Frame for a circulator's control head, 2,000 a year. Datum: pump axis at its underside, x forward, mm.

- Floor: M4 studs (±53, ±68); M4 screws (-62 and 57, ±46); press-in motor pillars, 7.1 holes, (±24, ±24); M10 bushes (±11, 64), (4, -65), (-27, -53); grommet, 7.1 hole, (-27, 64); cable ties (12 and 28, -40). A 28 disc spins on the axis, 1 below the floor, against vapour.
- Rear face, x -99.3, as (y, height): M16 glands (22, 109), (62, 96); M12 gland (40, 78); breaker 22 × 30 (62, 52); switch 19 × 12.7 (-12, 73); thermostat (-54, 92), its M4 screws 14 to each side and its reset 13 above; press-in M4 earth studs, 4 holes, (-4 and -23, 112); relay screws (±23.8, 34), with a heat sink that needs room air.
- Front face, x 74.5: board 140 × 92 at height 64; bezel screws (±79, 22 and 106).
- Cover: inside 179.6 wide, 125.8 high; M4 screws at x -92 and 68, height 9.5.

Separate stays brace the rear corners. Cords get 50 N tugs.

Everything in the head hangs on three faces: a floor, a rear wall and a front wall. One folded sheet gives all three and earths them together. I use 1.2 mm galvanised steel, punched on a turret and folded on a brake. Only its rear wall shows, at the back of the machine, so zinc is finish enough.

The walls are 125.4 mm high, 0.4 mm under the cover, with 8 mm corners that clear its bends. Low 18 mm flanges along the sides take the cover screws and leave the inside open for wiring. Screws that end in the sheet get extruded collars, tapped M4.

The axis hole is 30 mm, so the 28 mm disc all but closes it. Behind the heat sink, 40 vents of 7 mm square let room air in. The front window is 144 × 96 mm, 2 mm clear of the board all round.

A 50 N tug at the upper gland would bend an unbraced rear wall to about 50 × 109 / 42 mm³ = 130 MPa at its foot. Across the lowest vents, where 104 mm of its 174 mm width is left, it would reach about 50 × 100 / 25 mm³ = 200 MPa. It would also lean by about 5 mm, so the stays are needed.

CAD program (build123d, mm):

```python
"""Chassis. The origin is the middle of the floor's underside, 12.4 mm behind the pump axis; x points forward."""

from build123d import *

X, Y, Z = Vector(1, 0, 0), Vector(0, 1, 0), Vector(0, 0, 1)
BOTH = (-1, 1)
UP = (Align.CENTER, Align.CENTER, Align.MIN)
T = 1.2
M4_CLEAR, COLLAR_H, FLANGE = 4.8, 1.2, 18
COVER_GAP = 0.4  # room for the powder coat and the scatter of the bends
DECK_Z = 492
VENT = 7
VENT_PITCH = 10
HEAD_X0 = -214.5
HEAD_W = 182
HEAD_Z = 510
HEAD_TOP = 637
HEAD_R = 10
WALL_X, FRONT_X, CHASSIS_W, CHASSIS_H = HEAD_X0 + 0.2, -40.5, HEAD_W - 2 * (T + COVER_GAP), HEAD_TOP - T - COVER_GAP - HEAD_Z
HEAD_FLOOR = HEAD_Z + T
PANEL_Z = 574
MAIN_SIZE = (140, 92)
PUMP_X = -115
COUPLING_D = 14
SLINGER = (28, COUPLING_D - 0.4, 2)
HEATER_LEGS = (11, 64)
SINK_D = 24
SINK_PITCH = 8
SSR_SPAN = 47.6
PUMP_AT = X * PUMP_X
CHASSIS_AT = Vector((WALL_X + FRONT_X) / 2, 0, HEAD_Z)
FLOAT_AT, PROBE_AT = PUMP_AT + (-27, -53, HEAD_Z), PUMP_AT + (4, -65, HEAD_Z)
HEATER_ENDS = [PUMP_AT + (s * HEATER_LEGS[0], HEATER_LEGS[1], HEAD_Z) for s in BOTH]
BULB_AT = HEATER_ENDS[0] + (-7, 0, -122)
BULKHEADS = [(q, Z) for q in (*HEATER_ENDS, PROBE_AT, FLOAT_AT)]
GROMMETS = [(Vector(BULB_AT.X - 9, BULB_AT.Y, z), Z) for z in (DECK_Z, HEAD_Z)]
GUARD_AT, LINK_AT, SIGNAL_AT = Vector(WALL_X, 22, 619), Vector(WALL_X, 62, 606), Vector(WALL_X, 40, 588)
BREAKER_AT, SPEED_AT = Vector(WALL_X, 62, 562), Vector(WALL_X, -12, 583)
THERMOSTAT_AT, RESET_UP, SSR_AT = Vector(WALL_X, -54, 602), 13, Vector(WALL_X + T + SINK_D, 0, 544)
SINK_AT, TIES_AT = SSR_AT - (SINK_D, SINK_PITCH, 0), [PUMP_AT + (x, -40, HEAD_FLOOR) for x in (28, 12)]
COVER_SCREWS = {s: [(Vector(x, s * HEAD_W / 2, 519.5), Y * s) for x in (-207, -47)] for s in BOTH}
DECK_STUDS = [(Vector(x, 68 * s, DECK_Z - T), Z) for x in (-168, -62) for s in BOTH]
RISER_POSTS = [(Vector(x, 46 * s, DECK_Z), Z) for x in (-177, -58) for s in BOTH]
MOTOR_POSTS = [(PUMP_AT + (24 * i, 24 * j, HEAD_Z), Z) for i in BOTH for j in BOTH]
HEAD_EARTH = [(Vector(WALL_X, y, 622), X) for y in (-4, -23)]
SSR_SCREWS = [(SSR_AT + (-SINK_D, s * SSR_SPAN / 2), X) for s in BOTH]
THERMOSTAT_SCREWS = [(THERMOSTAT_AT + Y * (14 * s), -X) for s in BOTH]
BEZEL_SCREWS = [(Vector(FRONT_X, 79 * s, PANEL_Z + 42 * k), X) for s in BOTH for k in BOTH]


def places(spots, out=0):
    return [Plane(Vector(p) + way * out, z_dir=way).location for p, way in spots]


def pegs(spots, d, start, end, mode=Mode.ADD):
    with Locations(*places(spots, start)):
        Cylinder(d / 2, end - start, align=UP, mode=mode)


def holes(spots, d=M4_CLEAR, start=-3, end=3):
    pegs(spots, d, start, end, Mode.SUBTRACT)


def collars(spots, t, under=0):
    """Extruded collars, tapped M4, in a sheet that lies so far under the screw heads."""
    pegs(spots, 4 + t, -under - t - COLLAR_H, -under)
    holes(spots, 4, -under - t - COLLAR_H, -under)


def cutouts(at, way, size, pitch=(0, 0), count=(1, 1)):
    """A grid of square-cornered openings in a wall."""
    with Locations(Plane(at, Y if way.X else X, way)), GridLocations(*pitch, *count):
        Box(*size, 6, mode=Mode.SUBTRACT)


def flange(a, b, height, t, r, lap=0):
    """A bend and its leg on the edge a-b of a sheet that lies to the left of it."""
    edge = Vector(b) - Vector(a)
    section = Plane(Vector(a), edge.cross(Z), -edge)
    with BuildPart() as p:
        with BuildSketch(section), Locations((0, r + t)):
            Circle(r + t)
            Circle(r, mode=Mode.SUBTRACT)
            Rectangle(r + t, r + t, align=(Align.MIN, Align.MAX), mode=Mode.INTERSECT)
        extrude(amount=-edge.length)
        with BuildSketch(section.offset(lap)), Locations((r, r + t)):
            Rectangle(t, height - r - t, align=Align.MIN)
        extrude(amount=-edge.length - 2 * lap)
    return p.part


def tray(length, width, t, walls, up=Z, r=None, lap=0):
    """A folded sheet by its outside sizes; walls are the heights at its -y, +x, +y and -x edges."""
    r = r or t
    y0, x1, y1, x0 = (half - (r + t if h else 0) for half, h in zip((width / 2, length / 2) * 2, walls))
    corners = [(-x0, -y0), (x1, -y0), (x1, y1), (-x0, y1)]
    with BuildPart() as p:
        with BuildSketch():
            Polygon(*corners, align=None)
        extrude(amount=t)
        for k, h in enumerate(walls):
            if h:
                add(flange(corners[k], corners[(k + 1) % 4], h, t, r, lap))
    return Plane((0, 0, 0), Y if up.X else X, up) * p.part


def axis(way=Z, at=(0, 0, 0)):
    return [(Vector(at), way)]


with BuildPart() as p:
    add(tray(FRONT_X - WALL_X, CHASSIS_W, T, (FLANGE, CHASSIS_H) * 2))
    fillet(p.edges().filter_by(Axis.X).group_by(Axis.Z)[-1], HEAD_R - 2)
    with Locations(-CHASSIS_AT):
        collars(COVER_SCREWS[-1] + COVER_SCREWS[1], T, (HEAD_W - CHASSIS_W) / 2)
        collars(BEZEL_SCREWS + [(q - X * T, -X) for q, _ in SSR_SCREWS], T)
        holes(DECK_STUDS + RISER_POSTS, end=22)
        holes(THERMOSTAT_SCREWS + axis(X, THERMOSTAT_AT + Z * RESET_UP))
        holes(MOTOR_POSTS, 7.1)
        holes(HEAD_EARTH, 4)
        holes(axis(Z, PUMP_AT + Z * HEAD_Z), SLINGER[0] + 2)  # the slinger all but shuts this hole
        holes(BULKHEADS, 10.3)
        holes(GROMMETS[1:], 7.1)
        holes([(q, X) for q in (GUARD_AT, LINK_AT, THERMOSTAT_AT)], 16.3)
        holes(axis(X, SIGNAL_AT), 12.3)
        cutouts(BREAKER_AT, X, (22.2, 30.2))
        cutouts(SPEED_AT, X, (19.2, 12.9))
        cutouts((FRONT_X, 0, PANEL_Z), X, (MAIN_SIZE[0] + 4, MAIN_SIZE[1] + 4))
        for s in BOTH:  # room air to the heat sink
            cutouts((WALL_X, SINK_AT.Y, SINK_AT.Z + 17 * s), X, (VENT, VENT), (VENT_PITCH, VENT_PITCH), (10, 2))
        for at in TIES_AT:
            cutouts(at, Z, (5, 3), (0, 8), (1, 2))

result = p.part
```
